Oil mist and coolant must not enter the joint between a motor's encoder cover and the flat rear face it is screwed to. Taken from the shaft axis with y up, the cover's rim has a round part of 41 mm radius, a block 48 mm wide that rises to y = 50.8, and four screw lugs of 7 mm radius centred on an 88 mm circle at 45°, 135°, 225° and 315°. Its inside is open to 35 mm radius at the joint, and in the block over at most 35 mm of width, with a roof at y = 46.5. A round land of 68.9 mm stands through the joint and centres the cover. Steel washers, 9 mm across and 0.8 mm thick, lie under the lugs and set the gap. IP65 is the aim, for 20,000 motors yearly.

The washers fix the gap at 0.8 mm, so a 1 mm sheet is squeezed by 20% however hard the screws are tightened. NBR stands oil and coolant, and a flat shape like this is cut on a steel-rule die.

The outside follows the rim, lugs included, so the part can be lined up by eye. The inner opening is 70 mm across, 0.55 mm clear of the centring land all round, and continues into the block 37.5 mm wide up to y = 46.5. The rubber is then 6 mm wide round the barrel, 5.25 mm beside the block and 4.3 mm above it.

The holes in the lugs are 9 mm, the size of the washers rather than of the screws. The gasket holds the four washers in place while the cover is put on.

The model, in build123d:

```python
"""Cover gasket. Its holes hold the four washers on which the cover is screwed down."""

from math import cos, hypot, radians, sin
from build123d import *

GASKET_T = 1
WASHER = (4.3, 9, 0.8)  # ISO 7089 M4, as thick as a squeezed gasket
LAND_D = 69
COVER_D = 75
COVER_WALL = 3.5
BLOCK_W = 41
BLOCK_TOP = 50.8
BLOCK_ROOF = 4.3
RIM_W = 3.5
LUG_PCD = 88
LUG_R = 7
LUG_ANGLES = (45, 135, 225, 315)


def polar(radius, angle):
    return radius * cos(radians(angle)), radius * sin(radians(angle))


def on_circle(pcd, angles):
    return [polar(pcd / 2, angle) for angle in angles]


LUGS = on_circle(LUG_PCD, LUG_ANGLES)


def keyhole(d, width, top, radius):
    """The inner opening: a circle that continues upward into the block."""
    with BuildSketch() as sketch:
        Circle(d / 2)
        with Locations((0, top / 2)):
            RectangleRounded(width, top, radius)
        fillet([v for v in sketch.vertices() if abs(hypot(v.X, v.Y) - d / 2) < 0.01 and v.Y > 1], radius)
    return sketch.sketch


def rim_outline(top):
    with BuildSketch() as sketch:
        Circle(COVER_D / 2 + RIM_W)
        with Locations((0, top / 2)):
            RectangleRounded(BLOCK_W + 2 * RIM_W, top, 2)
        with PolarLocations(LUG_PCD / 4, len(LUG_ANGLES), LUG_ANGLES[0]):
            SlotCenterToCenter(LUG_PCD / 2, 2 * LUG_R)
        fillet([v for v in sketch.vertices() if hypot(v.X, v.Y) < LUG_PCD / 2 - 1 and min(hypot(v.X - x, v.Y - y) for x, y in LUGS) < LUG_R + 2], 1)
    return sketch.sketch


with BuildPart() as gasket:
    with BuildSketch():
        add(rim_outline(BLOCK_TOP))
        add(keyhole(LAND_D + 1, BLOCK_W - COVER_WALL, BLOCK_TOP - BLOCK_ROOF, 2.5), mode=Mode.SUBTRACT)
        with Locations(LUGS):
            Circle(WASHER[1] / 2, mode=Mode.SUBTRACT)
    extrude(amount=GASKET_T)

result = gasket.part
```
